- Housing of the right-hand camera on a robot's tilting head; also the shade over its window.
- Datum: the tilt axis where it crosses the housing's own axis. Plus is forward.
- Tilt boss: 48 in diameter, welded in from the head's side, on the tilt axis.
- The head's side wall is 71 from the housing's axis.
- Round end caps with O-rings of 2 mm cord, 124 inside. Inner faces at +114 and -124, each cap 14 thick, held by three radial M3 screws 9.5 from the inner face.
- A lamp hangs below; its lead enters at +22.
- A curved outer shield on four M3 screws.
- The window needs shade from above but a free view below.
- About 3.6 kg in all, shocks of 2 g. Rain, IP55.
- 100 a year.

A round housing lets both ends seal on plain O-rings, so I start from drawn tube, 132 × 3 mm. That leaves 5 mm to the head's wall. It is sawn square behind, at -138, and at 14 degrees in front. The top then reaches 33 mm further than the bottom and shades the window, with no separate visor.

Welding pulls thin tube out of round. Both ends are therefore bored after the boss and the lamp's saddle are welded on. Each seat is 127.5 mm, with a ramp to 128.5 outside it. The O-ring passes the screw holes unsqueezed, is not cut by them, and ends up inboard of them. The wall is still 1.75 mm at its thinnest.

The boss enters a 48.2 hole on one side only. The shield's four holes are tapped in the full 3 mm wall.

CAD program (build123d, mm):

```python
"""Right camera tube."""

from math import radians, tan
from build123d import *

CLEAR = {3: 3.4, 4: 4.5, 5: 5.5, 6: 6.6, 8: 9}
WALL = 2
TUBE_D = 132
TUBE_WALL = 3
TUBE_REAR = -138
VISOR_X = 152
VISOR_ANGLE = 14
SHIELD_HOLES = [(46, -15), (98, -15), (-90, 125), (98, 125)]
FACE_X = 130
CAP_T = 14
CAP_ANGLES = (-50, -130, 165)
BOSS_D = 48
LAMP_SWING = 7.5
SEAT_R, ENTRY_R, SEAT_RAMP = 63.75, 64.25, (5.5, 7)  # the tubes' bored ends: an O-ring passes the screw holes unsqueezed
CAP_SCREW_Z = 9.5
LAMP_LEAD_X = 22
LEFT = (0, 1, 0)
UNDER = (Align.CENTER, Align.CENTER, Align.MAX)
CUT = Mode.SUBTRACT


def facing(way, points):
    """Places of holes and their screws: z points out of the work."""
    return [Plane(p, z_dir=way).location for p in points]


def behind(places, by):
    """The same holes seen from the far side of a wall."""
    return [place * Pos(0, 0, -by) * Rot(180, 0, 0) for place in places]


def outline(points, plane=Plane.XY):
    """A closed sketch through (u, v) or (u, v, corner radius)."""
    if sum(a[0] * b[1] - b[0] * a[1] for a, b in zip(points, [*points[1:], points[0]])) < 0:
        points = points[::-1]
    with BuildSketch(plane) as sketch:
        Polygon(*[p[:2] for p in points], align=None)
        for u, v, radius in (p for p in points if len(p) == 3):
            fillet(sketch.vertices().sort_by_distance((u, v, 0))[0], radius)
    return sketch.sketch


def half_section(points):
    """Sketch of (radius, z) to revolve about Z."""
    return outline(points, Plane.XZ)


def drill(places, d, depth):
    with Locations(*places):
        Cylinder(d / 2, depth, align=UNDER, mode=CUT)


ALONG_X = Rot(0, 90, 0)


def round_tube(s, spots, radius=TUBE_D / 2):
    """Places on the camera tube of side s: (x, degrees up from the outboard side)."""
    return [Pos(x, 0, 0) * Rot(s * (angle - 90), 0, 0) * Pos(0, 0, radius) for x, angle in spots]


def cap_screws(s, xs=(FACE_X - WALL - CAP_T + CAP_SCREW_Z, TUBE_REAR + CAP_T - CAP_SCREW_Z)):
    return round_tube(s, [(x, angle) for x in xs for angle in CAP_ANGLES])


def hanger(s):
    """Where the lamp's saddle meets the camera tube of side s."""
    return Rot(-s * LAMP_SWING, 0, 0) * Pos(0, 0, -TUBE_D / 2)


VISOR = Plane(Pos(VISOR_X, 0, 0) * Rot(0, 90 + VISOR_ANGLE, 0))
TUBE_TIP = VISOR_X + TUBE_D / 2 * tan(radians(VISOR_ANGLE))
FRONT_CAP, REAR_CAP = Pos(FACE_X - WALL - CAP_T, 0, 0) * ALONG_X, Pos(TUBE_REAR + CAP_T, 0, 0) * Rot(0, -90, 0)
TUBE_SHOULDERS = REAR_CAP.position.X + 0.5, FRONT_CAP.position.X


def tube_blank():
    """The tube along Z, with the seat, ramp and entry that are bored in each end after welding."""
    bore, (rear, front), (near, far) = TUBE_D / 2 - TUBE_WALL, TUBE_SHOULDERS, SEAT_RAMP
    with BuildPart() as blank:
        revolve(half_section([(ENTRY_R, TUBE_REAR), (TUBE_D / 2, TUBE_REAR), (TUBE_D / 2, TUBE_TIP + 1), (ENTRY_R, TUBE_TIP + 1), (ENTRY_R, front + far), (SEAT_R, front + near), (SEAT_R, front),
                              (bore, front), (bore, rear), (SEAT_R, rear), (SEAT_R, REAR_CAP.position.X - near), (ENTRY_R, REAR_CAP.position.X - far)]), Axis.Z)
    return blank.part


with BuildPart() as tube:
    with Locations(ALONG_X):
        add(tube_blank())
    split(bisect_by=VISOR, keep=Keep.BOTTOM)
    drill(facing(LEFT, [(0, TUBE_D / 2, 0)]), BOSS_D + 0.2, 15)
    drill(round_tube(-1, SHIELD_HOLES), 3, 2 * TUBE_WALL)
    drill(cap_screws(-1), CLEAR[3], 2 * TUBE_WALL)
    drill(behind([hanger(-1) * Pos(LAMP_LEAD_X, 0)], 0), 6, 2 * TUBE_WALL)

result = tube.part
```
